- Lid over the fuel bay in the top of an aircraft's fuselage. It is removed to reach hoses, level sender and pump.
- Datum: x aft from the opening's front edge, y from the centre plane.
- Opening: 440 long, 300 wide, corners 50 mm.
- The surrounding deck is 2.5 mm thick and curved both ways: about 30 mm lower at the opening's sides than on the centre, and falling some 25 mm to the rear. The lid must lie flush.
- A sill runs under the edge, reaching 12 mm into the opening at the sides and 30 mm at the ends, with a soft sealing bead.
- A frame of 9 mm plywood crosses under the opening at x 90, its top edge 2.6 mm below the deck's outside.
- M4 inserts in the sill at x 17, y ±100, and x 423, y ±95.
- Suction in flight: about 100 N over the lid.
- Rain, sun, petrol vapour below.
- 30 a year.

Flush with a double-curved deck means the lid needs the deck's own shape. I vacuum-form it in 2.5 mm PC-ABS, the deck's thickness, and rout it to outline. At 30 a year a one-sided forming tool is affordable.

The outline is 0.8 mm smaller than the opening all round, giving 438 x 298 mm with 49 mm corners. That gap covers forming scatter and paint. The lid still laps 11 mm on the sill at the sides and 29 mm at the ends, enough to press on the sealing bead. Over the plywood frame it has only 0.1 mm of room; where it touches, the frame's edge is sanded until the lid lies flush.

Eight M4 screws pass through 4.5 mm holes. With 100 N of suction each carries 12.5 N on average. The 30 mm of curvature across the width stiffens the middle of the panel without ribs, but not its long sides, which with screws at the ends alone would be free for 406 mm. Reckoned as a shell with free edges, at 2300 MPa, they would lift by about 4 mm or more midway under that suction, off the sealing bead and out of flush. So each side has two more screws, at x 152 and 288, y ±143, which leave 136 mm between screws. The lift of a strip goes with the fourth power of its free length; reckoned with only the cube, 4 mm comes down to 4 x (136/406)³ = 0.15 mm, which the soft bead follows. I ask the sill's designer for four more M4 inserts at these places, square to the skin, in bosses 11 mm across under the sill.

Petrol can craze PC-ABS. Vapour underneath is acceptable, but spilled fuel has to be wiped off, and a soak test should confirm the paint.

The part in FreeCAD (millimetres):

```python
"""Fuel hatch. X runs aft from the aircraft's nose probe, with the opening's front edge at x 2620; Z runs up from the runway."""

import math
import FreeCAD as App
import Part
from FreeCAD import Vector


def sin(degrees):
    return math.sin(math.radians(degrees))


def cos(degrees):
    return math.cos(math.radians(degrees))


HULL_WALL = 2.5
FUSELAGE = [(175, 22, 20, 618, 662, 2.0, 0.80), (240, 66, 56, 574, 714, 2.0, 0.70), (350, 122, 102, 533, 786, 2.0, 0.52),
            (520, 186, 160, 508, 863, 2.1, 0.26), (720, 232, 208, 502, 920, 2.2, 0.11), (950, 258, 236, 502, 946, 2.3, 0.08),
            (1250, 268, 246, 502, 938, 2.4, 0.08), (1600, 270, 248, 502, 918, 2.5, 0.08), (2000, 270, 248, 502, 910, 2.6, 0.08),
            (2280, 270, 248, 502, 914, 2.6, 0.08), (2480, 267, 245, 502, 918, 2.6, 0.08), (2800, 252, 228, 519, 918, 2.6, 0.14),
            (3100, 224, 200, 546, 888, 2.6, 0.24), (3350, 196, 176, 570, 832, 2.6, 0.34)]
NOSE_FOCUS = 100  # the rows are faired as a parabola about this x
WATERLINE, SIDE_DRAFT = 640, 0.06  # where upper and lower shells part


def spread(first, last, count):
    return [first + (last - first) * k / (count - 1) for k in range(count)]


def both(*values):
    return [sign * value for value in values for sign in (-1, 1)]


def faired(rows, warp=float):
    """A batten through the rows (station, sizes...): a function that gives the sizes at any station."""
    knots = [warp(row[0]) for row in rows]
    gaps = [b - a for a, b in zip(knots, knots[1:])]
    columns = []
    for values in list(zip(*rows))[1:]:
        bends = [0.0] * len(rows)
        for _ in range(40):
            for k in range(1, len(rows) - 1):
                kink = (values[k + 1] - values[k]) / gaps[k] - (values[k] - values[k - 1]) / gaps[k - 1]
                bends[k] = (6 * kink - gaps[k - 1] * bends[k - 1] - gaps[k] * bends[k + 1]) / (2 * (gaps[k - 1] + gaps[k]))
        columns.append((values, bends))

    def sizes(station):
        k = min(max(sum(knot <= warp(station) for knot in knots) - 1, 0), len(gaps) - 1)
        b = (warp(station) - knots[k]) / gaps[k]
        a = 1 - b
        return [a * v[k] + b * v[k + 1] + ((a**3 - a) * m[k] + (b**3 - b) * m[k + 1]) * gaps[k] ** 2 / 6 for v, m in columns]

    return sizes


def oval(half, high, full, turn):
    """Across and up on a superellipse; turn 0 is the crown, 90 and -90 the widest points."""
    reach = (abs(sin(turn)) ** full + abs(cos(turn)) ** full) ** (-1 / full)
    return half * reach * sin(turn), high * reach * cos(turn)


def normal(surface, s, t):
    """The way out of the surface."""
    along, around = surface(s + 0.2, t) - surface(s - 0.2, t), surface(s, t + 1e-4) - surface(s, t - 1e-4)
    return along.cross(around).normalize()


def inset(surface, s, t, depth):
    """The point in the section at s that lies so deep under the surface."""
    if not depth:
        return surface(s, t)
    out = normal(surface, s, t)
    flat = Vector(0, out.y, out.z)
    return surface(s, t) - flat * (depth / flat.dot(flat))


def curve(surface, s, run, depth):
    """A spline through the section at s, by way of a run of places."""
    points = [inset(surface, s, t, depth) for t in run]
    spline = Part.BSplineCurve()
    spline.interpolate(Points=points, Parameters=[float(k) for k in range(len(points))])
    return spline


def closed(outer, inner):
    """The wire of these two curves, closed by straight lines across their gaps."""
    return Part.Wire([outer.toShape(),
                      Part.LineSegment(outer.EndPoint, inner.StartPoint).toShape(),
                      inner.toShape(),
                      Part.LineSegment(inner.EndPoint, outer.StartPoint).toShape()])


def layer(surface, stations, run, outer, inner):
    """The solid between two depths under the surface: a shell, a lid, a doubler."""
    sections = [closed(curve(surface, s, run, outer), curve(surface, s, run[::-1], inner)) for s in stations]
    return Part.makeLoft(sections, True, False, False, 8)


def bore(surface, s, t, diameter, depth, above=0):
    """The cutter for a flat-bottomed hole, square to the surface."""
    out = normal(surface, s, t)
    return Part.makeCylinder(diameter / 2, depth + above, surface(s, t) + out * above, out * -1)


pod_sizes = faired(FUSELAGE, lambda x: math.sqrt(x - NOSE_FOCUS))


def back(x, t):
    """The upper half, from port (t = -1) over the crown to starboard."""
    half, _, _, top, full, _ = pod_sizes(x)
    y, z = oval(half, top - WATERLINE, full, 90 * t)
    lean = 1 - SIDE_DRAFT * z / half * (1 - z / (top - WATERLINE)) ** 2
    return Vector(x, y * lean, WATERLINE + z)


HATCH_HALF, HATCH_R, LID_GAP = 150, 50, 0.8  # half the opening's width, its corner radius, the gap round the lid
REAR_HATCH = (2620, 3060)
SILLS = {"fuel front": (2595, 2650, 2637, 0.24, 0.5), "fuel rear": (3030, 3085, 3043, 0.26, 0.5)}
SIDE_SCREWS = [(2772, 0.354), (2908, 0.37)]  # x, and the place round the back that lies 143 from the centre plane; they hold the long sides down


def sill_screws(*names):
    return [(SILLS[name][2], t) for name in names for t in both(SILLS[name][3])]


def side_screws():
    return [(x, t) for x, place in SIDE_SCREWS for t in both(place)]


def hatch_outline(xs, gap=0):
    """The opening in plan, as an upright block with rounded corners that starts at the shoulders."""
    bottom, height = WATERLINE + 60, 400
    block = Part.makeBox(xs[1] - xs[0] - 2 * gap, 2 * (HATCH_HALF - gap), height, Vector(xs[0] + gap, gap - HATCH_HALF, bottom))
    corners = [e for e in block.Edges if abs(e.CenterOfMass.z - bottom - height / 2) < 1e-3]
    return block.makeFillet(HATCH_R - gap, corners)


def lid(xs, outline, reach, *sills):
    part = layer(back, spread(xs[0] - 10, xs[1] + 10, 9), spread(-reach, reach, 19), 0, HULL_WALL)
    part = part.common(outline)
    return part.cut([bore(back, x, t, 4.5, 5, above=2) for x, t in sill_screws(*sills) + side_screws()])


result = lid(REAR_HATCH, hatch_outline(REAR_HATCH, LID_GAP), 0.56, 'fuel front', 'fuel rear')
Part.show(result)
```
